A plastic hood rests on the chassis of a pallet wrapper at one point on each side. A bracket inside the hood must carry and locate it there. Datum: the support's top; sideways sizes are from the machine's middle.

- Support: the upper edge of a 6 mm wall, from 262 to 268 mm out and 40 mm long. A tongue 16 mm long and 22 high stands in its middle.
- Hood: smooth ABS, inner face 351.6 mm out at the datum, leaning inward by 3 degrees as it rises. No screws may show outside.
- The hood swings up off the support, and must find the tongue again with 5 mm of error along the wall.
- When it is open, a prop 4 mm thick, just outside the wall, must hold it by this bracket. The prop's tip is 18 mm long and up to 18 mm wide; below it the prop has shoulders, about 35 mm wide over both.
- Load: 80 N.
- 1000 a year.

The bracket bridges about 86 mm from the middle of the wall's edge to the hood's skin. I fold it from 3 mm galvanised sheet, 44 mm long, which needs no coating after the laser.

One leg lies flat on the support. The other stands 48 mm up the skin at the same 3 degrees, and is bonded to it over its whole face, so nothing shows outside.

At the fold, 80 N x 86 mm gives 6.9 N m. On a 44 x 3 mm section that is 104 MPa.

A slot of 26 x 12.6 mm does two jobs:

- It drops over the 16 mm tongue with 5 mm to spare at each end, and leaves 7 mm of sheet resting on the support at either side.
- It reaches 6 mm beyond the wall, so the prop's tip enters the same slot when the hood is up. The prop's shoulders are wider than the 26 mm slot, so they stay under the sheet and carry it.

The bracket is symmetric, so one piece fits both sides.

CAD program (build123d, mm):

```python
"""Hood bracket. Bonded inside the hood; its slot drops over a tongue of the side wall."""

from math import acos, radians, sin, tan
from build123d import *

def both(value):
    return (-value, value)


def across(axis, at=0):
    """The plane square to an axis. Its coordinates are y, z across X; x, z across Y; x, y across Z. It faces +X, -Y or +Z."""
    return {"X": Plane.YZ.offset(at), "Y": Plane.XZ.offset(-at), "Z": Plane.XY.offset(at)}[axis]


def rounded_path(corners, closed):
    """Lines and arcs through corners (x, y) or (x, y, radius); a negative radius is a chamfer."""
    points, turns = [Vector(c[0], c[1]) for c in corners], []
    for k, (corner, p) in enumerate(zip(corners, points)):
        if len(corner) < 3 or not corner[2] or not closed and k in (0, len(points) - 1):
            turns.append((p, None, p))
            continue
        a, b = (points[k - 1] - p).normalized(), (points[(k + 1) % len(points)] - p).normalized()
        half, r = acos(a.dot(b)) / 2, corner[2]
        turns.append((p - a * r, None, p - b * r) if r < 0 else (p + a * (r / tan(half)), p + (a + b).normalized() * (r / sin(half) - r), p + b * (r / tan(half))))
    edges = []
    for k, (start, middle, end) in enumerate(turns):
        if middle is not None:
            edges.append(Edge.make_three_point_arc(start, middle, end))
        elif (end - start).length > 1e-5:
            edges.append(Edge.make_line(start, end))
        if (closed or k + 1 < len(turns)) and (turns[(k + 1) % len(turns)][0] - end).length > 1e-5:
            edges.append(Edge.make_line(end, turns[(k + 1) % len(turns)][0]))
    return Wire(edges)


def outline(corners, plane=Plane.XY):
    """A sketch with these corners, each (x, y) or (x, y, radius), that faces the way its plane does."""
    area = sum(a[0] * b[1] - a[1] * b[0] for a, b in zip(corners, [*corners[1:], corners[0]]))
    return plane * Face(rounded_path(corners if area > 0 else corners[::-1], True))


def panel(x0, x1, y0, y1, radius=0, plane=Plane.XY):
    return outline([(x0, y0, radius), (x1, y0, radius), (x1, y1, radius), (x0, y1, radius)], plane)


def folded(line, thick, radius, plane=Plane.XY):
    """The section of folded sheet. One face runs through the corners of line and the metal lies to its left; a corner may name its own inside radius."""
    points = [Vector(p[0], p[1]) for p in line]
    ways = [(b - a).normalized() for a, b in zip(points, points[1:])]
    near, far = [], []
    for k, p in enumerate(points):
        a, b = ways[max(k - 1, 0)], ways[min(k, len(ways) - 1)]
        q = p + Vector(-a.Y - b.Y, a.X + b.X) * (thick / (1 + a.dot(b)))
        turn, r = a.cross(b).Z, line[k][2] if len(line[k]) > 2 else radius
        near.append((p.X, p.Y, (r + thick * (turn > 0)) * (abs(turn) > 1e-6)))
        far.append((q.X, q.Y, (r + thick * (turn < 0)) * (abs(turn) > 1e-6)))
    return outline(near + far[::-1], plane)


def window(sketch, depth=3000):
    """Cuts a sketch through all that lies within depth of its plane."""
    extrude(sketch, depth, both=True, mode=Mode.SUBTRACT)


WALL_Y = 262
WALL_THICK = 6
HOOD_SEAT = 335
HOOD_TONGUE = 16
HOOD_RIM = 270
HOOD_WALL = 3
HOOD_DRAFT = 3
HOOD_HALF = 358
HOOD_BRACKET = (44, 3, 255, 48)  # length, sheet, inner end, height of the bonded flange
STAY_THICK = 4

length, sheet, inner, high = HOOD_BRACKET
skin = lambda z: HOOD_HALF - HOOD_WALL - 0.15 - (HOOD_SEAT + z - HOOD_RIM) * tan(radians(HOOD_DRAFT))
with BuildPart() as bracket:
    extrude(folded([(inner, 0), (skin(0), 0), (skin(high), high)], sheet, sheet, across("X", -length / 2)), length)
    window(panel(*both(HOOD_TONGUE / 2 + 5), WALL_Y - 0.6, WALL_Y + WALL_THICK + STAY_THICK + 2, 0.5))

result = bracket.part
```
